This is the moving half of a robot's base-rotation stop: a dog on the turning shoulder that strikes a padded post on the base.

The datum is the floor of its pocket in the shoulder, and "out" is away from the rotation axis.

- Pocket: 18.1 mm wide, 14 mm deep, closed at the top with 3.5 mm corner radii, open below. Two M5 threads in its floor lie 9 mm apart, 5.7 mm under the pocket's top. The screws go in from outside.
- The pad is cut for flanks 18 mm apart. It spans 18 to 36 mm out, and 5 to 24 mm under the pocket's top.
- Side force at a full-speed hit: about 19 kN, from either side. The dog must not yield.
- The deck's rim turns past 24 mm under the pocket's top.
- For zeroing, a 3 mm blade enters from below on the centre line, 14 to 17 mm out.
- 300 a year, indoors.

The side force should go into the pocket's walls and not into two M5 screws, so the dog fills the pocket over its full 14 mm depth. It is 18 mm wide and 22 high, milled from quenched and tempered 42CrMo4 bar and painted. The 14 mm that sit in the pocket and the slot for the blade stay bare, as paint would fill their play. Its upper corners have the pocket's 3.5 mm radius.

Only the lower 11 mm reaches out to 31 mm, as a nose that meets the pad. The upper part ends at 19 mm, where the screw heads sit in front of a straight driver.

At the nose's root the load acts about 6 mm out: 19,000 × 6 / (11 × 18² / 6) = 192 MPa. At the pocket's mouth the lever is 11 mm, and with the screw holes and round corners taken off the stress is about 200 MPa. Plain S235 would bear both, with its yield of 225 MPa, but the nose also carries about 100 MPa of shear. That is the mean: on the centre line, where the zeroing slot leaves 8.5 mm of height, it peaks at about 1.5 × 19,000 / (8.5 × 18) = 186 MPa, and S235 yields in shear at 225 / √3 = 130 MPa.

So a dog of S235 would yield at a full-speed hit, with 1.4 times the shear that it can bear. That is why the steel is 42CrMo4, bought quenched and tempered to a yield of at least 650 MPa, or 375 MPa in shear: twice the peak. It is milled in that state, so that no hardening warps it afterwards. A test must still prove that it doesn't yield.

A slot 3 mm wide and 2.5 deep in the underside takes the zeroing blade. It lies on the centre line, where side bending hardly stresses the metal, though the shear is highest there.

The model, in build123d:

```python
"""Stop dog, of 42CrMo4 quenched and tempered to a yield of at least 650 MPa.
Z points out from the pocket's floor, and X up from the dog's underside, 22.2 mm under the pocket's top."""

import math
from collections import namedtuple
from build123d import *

REAR = Vector(1, 0, 0)
UP = Vector(0, 0, 1)
FRONT = -REAR
Cut = namedtuple("Cut", "kind points way size depth")
LEAD_IN = 0.5
DRILL_POINT = 140
ZERO_BLADE = 3
PITCH = {3: 0.5, 4: 0.7, 5: 0.8, 6: 1, 8: 1.25, 10: 1.5}
CLEAR = {3: 3.4, 4: 4.5, 5: 5.5, 6: 6.6, 8: 9, 10: 11}
STOP_CORNER = 1
DOG = (22, 18, 19)
DOG_CORNER = 3.5
DOG_NOSE = (11, 31)


def frame(origin, way=UP, across=None):
    """A plane that faces way."""
    return Plane(Vector(origin), x_dir=across or (REAR if abs(way.X) < 1e-6 else UP.cross(way) * math.copysign(1, way.X)), z_dir=way)


def at(origin, way=UP, across=None):
    return frame(origin, way, across).location


def spots(pairs, origin=(0, 0, 0), way=UP, across=None):
    return [frame(origin, way, across).from_local_coords((u, v, 0)) for u, v in pairs]


def feature(kind, points, way, size, depth):
    return Cut(kind, [Vector(p) for p in (points if isinstance(points, list) else [points])], way, size, depth)


def pocketed(point, way, size, height):
    """A pocket (width, length, corner radius) whose floor lies at the point."""
    return feature("pocket", Vector(point) + way * height, way, size, height)


def zero_keyway(point, way, size, height):
    return pocketed(point, way, (*size, min(size) / 2 - 0.1), height)


def drilled(points, way, d, depth):
    return feature("drill", points, way, d, depth)


def pilot_hole(cut):
    """Diameter and full depth of the drill for a hole."""
    if cut.kind == "tap":
        return round(cut.size - PITCH[cut.size], 1), cut.depth + 3 * PITCH[cut.size]
    return (cut.size - 0.2, cut.depth + 1) if cut.kind == "ream" else (cut.size, cut.depth)


def drill_tip(d):
    return d / 2 / math.tan(math.radians(DRILL_POINT / 2))


def revolved(points, edge=0):
    """A solid round z from a half section of (radius, z); edge rounds its corners."""
    with BuildPart() as solid:
        with BuildSketch(Plane.XZ) as section:
            with BuildLine():
                Polyline(*dict.fromkeys(points), close=True)
            make_face()
            if edge:
                fillet([corner for corner in section.vertices() if corner.X > edge], edge)
        revolve(axis=Axis.Z)
    return solid.part


def chips(cut):
    """What a feature takes away."""
    plane = frame(cut.points[0], cut.way)
    if cut.kind in ("face", "pocket", "groove"):
        with BuildPart() as waste:
            with BuildSketch(plane):
                if cut.kind == "face":
                    Rectangle(1200, 1200)
                elif cut.kind == "pocket":
                    RectangleRounded(*cut.size)
                else:
                    add(sector(*cut.size))
            extrude(amount=-cut.depth or 30, dir=cut.way)
        return [waste.part]
    if cut.kind == "slot":
        (width, slope), (start, end) = cut.size, (plane.to_local_coords(p) for p in cut.points)
        with BuildPart() as waste:
            with BuildSketch(plane):
                SlotCenterPoint((start + end) / 2, end, width)
            extrude(amount=-cut.depth, taper=slope)
        return [waste.part]
    r = cut.size / 2
    section = [(0, 0), (r, 0), (r, -cut.depth)]
    if cut.kind in ("fit", "ream", "lead"):
        section[1:2] = [(r + LEAD_IN, 0), (r, -LEAD_IN)]
    if cut.kind in ("bore", "fit", "lead"):
        section.append((0, -cut.depth))
    else:
        d, depth = pilot_hole(cut)
        section += [(d / 2, -cut.depth), (d / 2, -depth)] * (cut.kind != "drill") + [(0, -depth - drill_tip(d))]
    hole = revolved(section)
    return [at(p, cut.way) * hole for p in cut.points]


def machine(cuts):
    """Cuts the features from the part that is being built."""
    for cut in cuts:
        add(chips(cut), mode=Mode.SUBTRACT)


def contour(circles, inset=0):
    """Lines and tangent arcs round circles (x, y, radius), anticlockwise; a negative radius is a hollow."""
    rounds = [(Vector(x, y), r - inset) for x, y, r in circles]
    pairs = list(zip(rounds, rounds[1:] + rounds[:1]))
    normals = [(b - a).normalized().rotate(Axis.Z, -math.degrees(math.acos((ra - rb) / (b - a).length))) for (a, ra), (b, rb) in pairs]
    with BuildSketch() as outline:
        with BuildLine():
            for ((a, ra), (b, rb)), n, following in zip(pairs, normals, normals[1:] + normals[:1]):
                Line(a + n * ra, b + n * rb)
                TangentArc(b + n * rb, b + following * rb, tangent=(-n.Y, n.X))
        make_face()
    return outline.sketch


def sector(radius, width, start, end, corner, heel=None):
    """A piece of a ring between two angles, with round corners; heel is another radius for the outer two."""
    with BuildSketch() as outline:
        with BuildLine():
            outer = CenterArc((0, 0), radius + width / 2, start, end - start)
            inner = CenterArc((0, 0), radius - width / 2, start, end - start)
            Line(outer @ 1, inner @ 1)
            Line(inner @ 0, outer @ 0)
        make_face()
        if heel:
            fillet(outline.vertices().sort_by_distance((0, 0, 0))[2:], heel)
        fillet(outline.vertices().sort_by_distance((0, 0, 0))[:2] if heel else outline.vertices(), corner)
    return outline.sketch


DOG_BOLTS = ((16.5, -4.5), (16.5, 4.5))
DOG_OUTLINE = [(x, side * (DOG[1] / 2 - r), r) for x, side, r in (
    (STOP_CORNER, -1, STOP_CORNER), (DOG[0] - DOG_CORNER, -1, DOG_CORNER), (DOG[0] - DOG_CORNER, 1, DOG_CORNER), (STOP_CORNER, 1, STOP_CORNER))]
DOG_CUTS = [
    pocketed((DOG_NOSE[0] + 15, 0, DOG[2]), UP, (30, 40, 7), DOG_NOSE[1] - DOG[2]),
    drilled(spots(DOG_BOLTS, (0, 0, DOG[2])), UP, CLEAR[5], DOG[2] + 0.5),
    zero_keyway((2.5, 0, DOG_NOSE[1] - 7), FRONT, (ZERO_BLADE, 24), 2.5),  # takes the zeroing blade from below
]

with BuildPart() as dog:
    extrude(contour(DOG_OUTLINE), amount=DOG_NOSE[1])
    machine(DOG_CUTS)

result = dog.part
```
